Between two gears that share one pin, a servo has a third that links them, on a pin of its own. Please design it. Its pin is 1.0 in diameter and fixed at both ends. Datum: the post on which the gear rests, z up.

Both neighbours turn on an axis 5.4 away. The driver has 15 teeth, module 0.15, shift +0.3, and its teeth reach up to z = 0.7. The driven wheel has 43 teeth, module 0.2, shift -0.4, addendum 0.8 module, from z = 0.7 to 2.0. Pressure angle is 20°; backlash is 0.04 and 0.02. Reductions are 3.8 and 3.91.

The case wall is 4.65 from the axis at the nearest. A boss above, at z = 2.25, must leave room for a 0.1 shim and 0.05 of float.

Peak torque is 51 mN m, reversing, at up to 2,150 rpm in grease. We build 15,000 servos a year, with one in each.

The reductions ask for a wheel of 57 teeth and a pinion of 11. The wheel is 8.73 across and clears the wall by 0.28. The neighbour's wheel sweeps over it from z = 0.7, so this one may be only 0.6 thick. The whole gear is 2.1 long, which leaves the shim and float under the boss.

The pinion is the loaded end: 51 / 1.1 = 46 N at peak. It is shifted outward by 0.4, and because the mating wheel's teeth are stubby, its roots can be shallow. That leaves 0.47 of rim round the 1.0 bore, 1.2 times the depth of a tooth.

With the wheel right against the pinion a hob has no run-out, so the gear is moulded in one piece from 16MnCr5 powder. Its bore is reamed, then the part is case-hardened. A 0.1 cone at the foot of the bore finds the pin.

The model, in CadQuery:

```python
"""Second gear."""

import math
import cadquery as cq

STAGES = [(0.15, 10, 49, 0.4, 1, 0.05), (0.15, 15, 57, 0.3, 0.9, 0.04), (0.2, 11, 43, 0.4, 0.8, 0.02), (0.3, 10, 32, 0.4, 0.8, 0.01)]
PRESSURE_ANGLE = 20
PINION_ADDENDUM, WHEEL_DEDENDUM, TIP_CLEARANCE, ROOT_ROUND = 0.9, 1.25, 0.25, 0.4  # in modules
MIDDLE_PIN_D = 1.2
SHORT_PIN_D = 1
PIN_LEAD_IN = 0.1
GEAR_BORES = (MIDDLE_PIN_D + 0.03, SHORT_PIN_D, MIDDLE_PIN_D)  # H7; the fast gear runs freer, since its play doesn't reach the output
WHEEL_FACES = (0.6, 0.6, 1.3)
GEAR_LENGTHS = (2.4, 2.1, 3.9)


def polar(radius, degrees):
    return radius * math.cos(math.radians(degrees)), radius * math.sin(math.radians(degrees))


def tip_radius(module, teeth, shift, addendum):
    return module * (teeth / 2 + shift + addendum)


def gear_profile(module, teeth, shift, addendum, dedendum, backlash, turn=0):
    """Involute spur teeth, one of them centred on the angle turn. Each flank runs into the root by a round, without a corner."""
    alpha, pitch, round_r = math.radians(PRESSURE_ANGLE), 360 / teeth, ROOT_ROUND * module
    base, tip, root = module * teeth / 2 * math.cos(alpha), tip_radius(module, teeth, shift, addendum), module * (teeth / 2 + shift - dedendum)
    base_half = (math.pi / 2 + 2 * shift * math.tan(alpha) - backlash / 2 / module) / teeth + math.tan(alpha) - alpha

    def involute(roll):
        """Radius and half the tooth's angle, where so much has rolled off the base circle."""
        return math.hypot(base, roll), math.degrees(base_half - roll / base + math.atan(roll / base))

    centre_roll, tip_roll = (math.sqrt(max(r**2 - base**2, 0)) for r in (root + round_r, tip))
    start = max(centre_roll - round_r, 0)
    flank = [involute(start + (tip_roll - start) * share) for share in (0, 0.35, 0.55, 0.8, 1)]
    if start:
        foot, root_half = flank[0], involute(centre_roll)[1] + math.degrees(round_r / base)
    else:  # radial under the base circle
        foot, root_half = (math.sqrt(root**2 + 2 * root * round_r), flank[0][1]), flank[0][1] + math.degrees(math.asin(round_r / (root + round_r)))

    profile = cq.Workplane("XY").moveTo(*polar(root, turn - root_half))
    for k in range(teeth):
        middle = turn + k * pitch
        if k:
            profile = profile.lineTo(*polar(root, middle - root_half))
        rising = [polar(r, middle - half) for r, half in flank]
        falling = [polar(r, middle + half) for r, half in reversed(flank)]
        profile = profile.radiusArc(polar(foot[0], middle - foot[1]), round_r)
        if not start:
            profile = profile.lineTo(*rising[0])
        profile = (
            profile.threePointArc(rising[1], rising[2])
            .threePointArc(rising[3], rising[4])
            .lineTo(*falling[0])
            .threePointArc(falling[1], falling[2])
            .threePointArc(falling[3], falling[4])
        )
        if not start:
            profile = profile.lineTo(*polar(foot[0], middle + foot[1]))
        profile = profile.radiusArc(polar(root, middle + root_half), round_r)
    return profile.close()


def pinion_profile(stage):
    """Turned to mesh with its wheel, which lies along x."""
    module, teeth, wheel, shift, addendum, backlash = STAGES[stage]
    return gear_profile(module, teeth, shift, PINION_ADDENDUM, addendum + TIP_CLEARANCE, backlash, 0 if wheel % 2 else 180 / teeth)


def wheel_profile(stage):
    module, _, teeth, shift, addendum, backlash = STAGES[stage]
    return gear_profile(module, teeth, -shift, addendum, WHEEL_DEDENDUM, backlash)


def lead_in_ring(radius, z, size):
    """What a 45 degree chamfer takes off the tips of teeth that end at z."""
    return (
        cq.Workplane("XZ")
        .polyline([(radius - 2 * size, z + size), (radius + size, z - 2 * size), (radius + size, z + size)])
        .close()
        .revolve(360, (0, 0, 0), (0, 1, 0))
    )


def pinion_lead_in(stage, z):
    module, teeth, _, shift, *_ = STAGES[stage]
    return lead_in_ring(tip_radius(module, teeth, shift, PINION_ADDENDUM), z, module / 2)


index = 1
bore = GEAR_BORES[index]

gear = (
    pinion_profile(index + 1)
    .extrude(GEAR_LENGTHS[index])
    .cut(pinion_lead_in(index + 1, GEAR_LENGTHS[index]))
    .union(wheel_profile(index).extrude(WHEEL_FACES[index]))
    .faces(">Z")
    .workplane(origin=(0, 0, 0))
    .hole(bore)
)

# the pin's lead-in
result = gear.faces("<Z").edges(cq.selectors.NearestToPointSelector((0, 0, 0))).chamfer(PIN_LEAD_IN)
```
